A benchtop pipetting gantry needs a cross beam, 150 a year, to carry a 20 mm profile rail, 700 mm long with M5 holes every 60 mm, on which the head travels. From the rail seat's middle, two 44 mm wide feet bolt on behind, 280 mm out, from 16 below to 14 above; a NEMA 23 motor (56.4 mm square, shaft 21 mm) sits behind at 336 right and 34 below, with its idler in front at 336 left; a belt clamp (16 right), cable tower (186 right) and cable tie mount (312 right) stand 14 above; trough pillars (358 out, 42 below), runner buffers (353 out, 18.5 below) and an M8 sensor (297 right, 51 below) fit here. Pressing on tips pushes up with 600 N, 120 mm in front of the seat, and the 67.5 mm deep nozzle array must stay nearly level, all within 746 mm between side panels.

Twist decides the section. The 600 N acts 130 mm in front of the beam's middle, so at mid-span each foot takes 39 N m. A 20 x 76 mm plate of 6061-T6 then twists by 39,000 x 280 / (0.28 x 76 x 20³ x 26,000) = 2.5 mrad, or 0.17 mm across the nozzle array, without the rail's help. It is milled from plate, 732 mm long, which leaves 7 mm to each side panel.

The motor's 21 mm shaft would stand only 1 mm out of the full thickness. A bay milled from behind therefore leaves a 6 mm wall, and 15 mm of shaft for the pulley. The bay is open at the end and below, and clears the motor by 1.8 mm on its other two sides.

The rail crosses the feet's M6 screws, so their heads are sunk below its seat. The idler slides in a 12 mm slot to tension the belt.

The model, in FreeCAD:

```python
"""Beam. x runs right, y to the rear and z up; the rail seat's middle lies at (0, 58, 553)."""

import math
import FreeCAD as App
import Part
from FreeCAD import Vector

UP, DOWN, FRONT, BACK = (App.Rotation(Vector(1, 0, 0), a) for a in (0, 180, 90, -90))


def row(pitch, count=2, middle=0):
    return [middle + pitch * (k - (count - 1) / 2) for k in range(count)]


def grid(xs, ys, zs, face=UP, frame=App.Placement()):
    """A place at each x, y and z (one size or several), looking the way of face."""
    xs, ys, zs = (v if isinstance(v, (list, tuple)) else [v] for v in (xs, ys, zs))
    return [frame * App.Placement(Vector(x, y, z), face) for x in xs for y in ys for z in zs]


BRACKET_T = 2
PLATE = 10
RAILS = {20: (17.5, 60, 6, 9.5, 8.5)}  # width: height, pitch, hole, counterbore, its depth
RUNNERS = {20: (77.5, 44, 4.6, 30, 36, 32, 5, 6)}  # length, width, gap, top, pitches, thread, depth
MOTORS = {23: (56.4, 56, 47.14, 38.1)}  # NEMA size: side, length, screw pitch, pilot
END_STOP = 10
SENSOR_L = 45
SENSOR_GAP = 1
TIE_ARM = 9
BUFFER_D = 16
BELT_R = 9.15
BELT_T = 1.2
CHAIN_R = 28
CHAIN_H = 15
X_TRAVEL = 306
X_CENTRES = 672
BEAM_X, BEAM_Y, BEAM_Z, X_RAIL_Z, X_BELT_Z, MOTOR_WALL = row(732), (58, 78), (491, 567), 553, 519, 6
X_RAIL = App.Placement(Vector(0, BEAM_Y[0], X_RAIL_Z), FRONT)
Y_RAIL_X = row(560)
BRIDGE_FEET = grid(Y_RAIL_X, 0, 0)
X_DRIVE = App.Placement(Vector(X_CENTRES / 2, BEAM_Y[0] + MOTOR_WALL, X_BELT_Z), FRONT * App.Rotation(Vector(0, 0, 1), 180))
X_IDLER = Vector(-X_CENTRES / 2, BEAM_Y[0], X_BELT_Z)
CLAMP_T = 12
Y_CLAMP = App.Placement(Vector(BELT_R + BELT_T, sum(BEAM_Y) / 2, BEAM_Z[1]), App.Rotation(Vector(0, 0, 1), -90))
ARMS = grid(row(716), BEAM_Y[0], 511, FRONT)
ANCHOR_X, CHAIN_SPAN = 278, 2 * CHAIN_R + CHAIN_H + 1
TOWER_X = ANCHOR_X - CHAIN_SPAN
BUFFER_ASIDE = 18.5
X_STOPS = grid(row(2 * X_TRAVEL + RUNNERS[20][0] + BUFFER_D), -BUFFER_ASIDE, 0, UP, X_RAIL)
X_SENSOR = App.Placement(Vector(X_TRAVEL - 9, BEAM_Y[0] - SENSOR_GAP, 502), BACK)
ACROSS = App.Rotation(Vector(0, 0, 1), 90)  # a tie mount leads its wires along y unless it is turned
BEAM_TIES = grid(312, BEAM_Y[0] + 5, BEAM_Z[1], ACROSS)
CLEARANCE, COUNTERBORE = {2: 2.2, 3: 3.4, 4: 4.5, 5: 5.5, 6: 6.6}, {3: 6.5, 4: 8, 5: 10, 6: 11}
SCREWS = {  # thread, length, grip, places
    "X rail screw": (5, 20, 9, grid(row(RAILS[20][1], 12), 0, 0)),
    "Beam screw": (6, 25, 13.5, grid(0, BEAM_Y[1], (544, 558), FRONT)),
    "Motor screw": (4, 10, 5, grid(row(MOTORS[23][2]), row(MOTORS[23][2]), 0, DOWN)),
    "Clamp screw": (3, 30, 24, grid(row(8), CLAMP_T / 2, 0)),
    "Tower screw": (4, 10, BRACKET_T, grid(row(12, 2, TOWER_X - 20), sum(BEAM_Y) / 2, BEAM_Z[1])),
    "End stop screw": (5, 16, END_STOP + 1, [App.Placement()]),
    "Mount screw": (3, 6, 2, grid(TIE_ARM, 0, 0)),
}


def slab(xs, ys, zs):
    """A block between these sizes."""
    return Part.makeBox(xs[1] - xs[0], ys[1] - ys[0], zs[1] - zs[0], Vector(xs[0], ys[0], zs[0]))


def holes(places, d, z0, z1):
    cylinder = Part.makeCylinder(d / 2, z1 - z0, Vector(0, 0, z0))
    return [cylinder.transformed(p.toMatrix()) for p in places]


def spots(screw, frames):
    return [frame * p for frame in frames for p in SCREWS[screw][3]]


def tapped(screw, frames, depth=None):
    d, length, grip, _ = SCREWS[screw]
    return holes(spots(screw, frames), d, -(depth or math.ceil(length - grip + 0.6 * d)), 0)


def cleared(screw, frames, sink):
    d, _, grip, _ = SCREWS[screw]
    places = spots(screw, frames)
    return holes(places, CLEARANCE[d], 0, grip) + holes(places, COUNTERBORE[d], grip, grip + sink)


def motor_seat(places, passage, thickness):
    """NEMA 23: a recess for the pilot, a way through, and four threads."""
    return (
        holes(places, MOTORS[23][3] + 0.1, 0, 2)
        + holes(places, passage, 0, thickness)
        + tapped("Motor screw", places, PLATE)
    )


def slot(centre, length, width, depth):
    """A slot along x, cut from centre along y."""
    r, s = width / 2, (length - width) / 2
    a, b = centre + Vector(-s, 0, -r), centre + Vector(s, 0, -r)
    c, d = centre + Vector(s, 0, r), centre + Vector(-s, 0, r)
    wire = Part.Wire([
        Part.LineSegment(a, b).toShape(),
        Part.Arc(b, centre + Vector(s + r, 0, 0), c).toShape(),
        Part.LineSegment(c, d).toShape(),
        Part.Arc(d, centre + Vector(-s - r, 0, 0), a).toShape(),
    ])
    return Part.Face(wire).extrude(Vector(0, depth, 0))


beam = slab(BEAM_X, BEAM_Y, BEAM_Z)

# the motor's bay
bay = Part.makeBox(80, 20, 80, X_DRIVE.Base + Vector(10 - 40, 0, -10 - 40))
bay = bay.makeFillet(7, [e for e in bay.Edges if e.BoundBox.YLength > 10])
beam = beam.cut(bay)

cuts = motor_seat([X_DRIVE], 16, MOTOR_WALL)
cuts.append(slot(X_IDLER, 12, 5.5, 20))  # the idler slides here to tension the belt
cuts += cleared("Beam screw", BRIDGE_FEET, sink=7)
for screw, frames in (("X rail screw", [X_RAIL]), ("Clamp screw", [Y_CLAMP]), ("Tower screw", [App.Placement()]), ("Mount screw", BEAM_TIES)):
    cuts += tapped(screw, frames)
cuts += tapped("End stop screw", X_STOPS)
cuts += holes(ARMS, 5, -20, 0)
cuts += holes([X_SENSOR], 8, 0, SENSOR_L)

result = beam.cut(cuts).removeSplitter()
Part.show(result)
```
